In a mains meter, a ring-shaped coil, 15.5 mm inside, 24.5 mm outside and 7.5 mm high, has to be held round a 12.4 mm cable sleeve, insulated from it and potted in epoxy. With the datum on the coil's axis at one end of the holder, the circuit board's face lies 9.3 mm below the axis and has an opening 20.8 mm wide and 11 mm long for the holder; the case floor is 14.4 mm below the axis. Two flat pins, 0.6 × 1.6 mm, run parallel to the axis, 12.3 mm to either side and 7.1 mm below it, from 4 mm along the axis outward, and must keep their pitch through potting and soldering. V-0 is required, and 100,000 are made a year.

The holder doubles as the potting mould, so it is an open cup, 10 mm high, that stands upright while the epoxy is poured. Glass-filled PBT V0 stands the heat of soldering and insulates.

The outside is 27.2 mm and the bore 13 mm, which passes the sleeve with 0.3 mm all round. Walls are 0.9 mm, and 0.8° of draft on both faces keeps them even.

Two ears carry the pins. Each has a slot 3.5 mm deep with 0.05 mm of play, which sets the pitch and stops the flat pin turning. Above it a well 2.5 mm deep gives room for the joint of wire and pin, and the epoxy covers it.

The cup hangs through the board's opening to 13.6 mm below the axis, 0.8 mm clear of the case floor. Flat feet, 26.2 mm across, rest on the board either side of the opening and take the glue.

CAD program (build123d, mm):

```python
"""CT cup, drawn standing as for potting: Z runs along the coil's axis from the closed end, and the board, below the axis when the meter lies on its back, is toward -Y."""

from math import cos, radians, sin
from build123d import *

SEAM = 19.3
PLAY = 0.1
POWER_T = 1.6
POWER_Z = 8.4
POWER_TOP = POWER_Z + POWER_T
CUP_D = 27.2
CUP_BORE = 13
CUP_H = 10
CUP_WALL = 0.9
CUP_DRAFT = 0.8
EAR_AT, EAR_ANGLE, EAR_D, EAR_H, WELL_H, SEAT_L = 14.2, 30, 4, 7, 2.5, 3.5
LEAD_T = 0.6
TANG_W = 1.6
LEAD_PITCH, LEAD_DROP = 2 * EAR_AT * cos(radians(EAR_ANGLE)), EAR_AT * sin(radians(EAR_ANGLE))
LEAD_Z = CUP_H - WELL_H - SEAT_L
STANDING = (Align.CENTER, Align.CENTER, Align.MIN)


def ears(radius):
    return PolarLocations(radius, 2, 180 + EAR_ANGLE, 180 - 2 * EAR_ANGLE, endpoint=True)


def pin_seats(play=PLAY / 2, length=SEAT_L):
    """The slots that set the flat pins' pitch and keep them from turning, before and after potting."""
    with BuildPart() as seats:
        with Locations((0, -LEAD_DROP, LEAD_Z)), GridLocations(LEAD_PITCH, 0, 2, 1):
            Box(LEAD_T + play, TANG_W + play, length, align=STANDING)
    return seats.part


def cup_room():
    """The ring-shaped room for the coil, and a well in each ear for the joint of wire and pin."""
    with BuildPart() as room:
        with BuildSketch(Plane.XY.offset(CUP_H)):
            Circle(CUP_D / 2 - CUP_WALL)
            Circle(CUP_BORE / 2 + CUP_WALL, mode=Mode.SUBTRACT)
        extrude(amount=CUP_WALL - CUP_H, taper=CUP_DRAFT)
        with BuildSketch(Plane.XY.offset(CUP_H)):
            with ears(EAR_AT - 1):
                SlotCenterToCenter(2, EAR_D - 2 * CUP_WALL)
        extrude(amount=-WELL_H, taper=CUP_DRAFT)
    return room.part


with BuildPart() as cup:
    with BuildSketch(Plane.XY.offset(CUP_H)):
        Circle(CUP_D / 2)
    extrude(amount=-CUP_H, taper=CUP_DRAFT)
    with BuildSketch(Plane.XY.offset(CUP_H)):
        with ears(EAR_AT - 1):
            SlotCenterToCenter(2, EAR_D)
    extrude(amount=-EAR_H, taper=CUP_DRAFT)
    with BuildSketch(Plane.XY.offset(CUP_H)):  # feet on the board
        with Locations((0, POWER_TOP - SEAM)):
            Rectangle(CUP_D - 1, 1.3, align=(Align.CENTER, Align.MIN))
    extrude(amount=-CUP_H, taper=CUP_DRAFT)
    with BuildSketch(Plane.XY.offset(CUP_H)):
        Circle(CUP_BORE / 2)
    extrude(amount=-CUP_H, taper=-CUP_DRAFT, mode=Mode.SUBTRACT)
    add([cup_room(), pin_seats()], mode=Mode.SUBTRACT)

result = cup.part
```
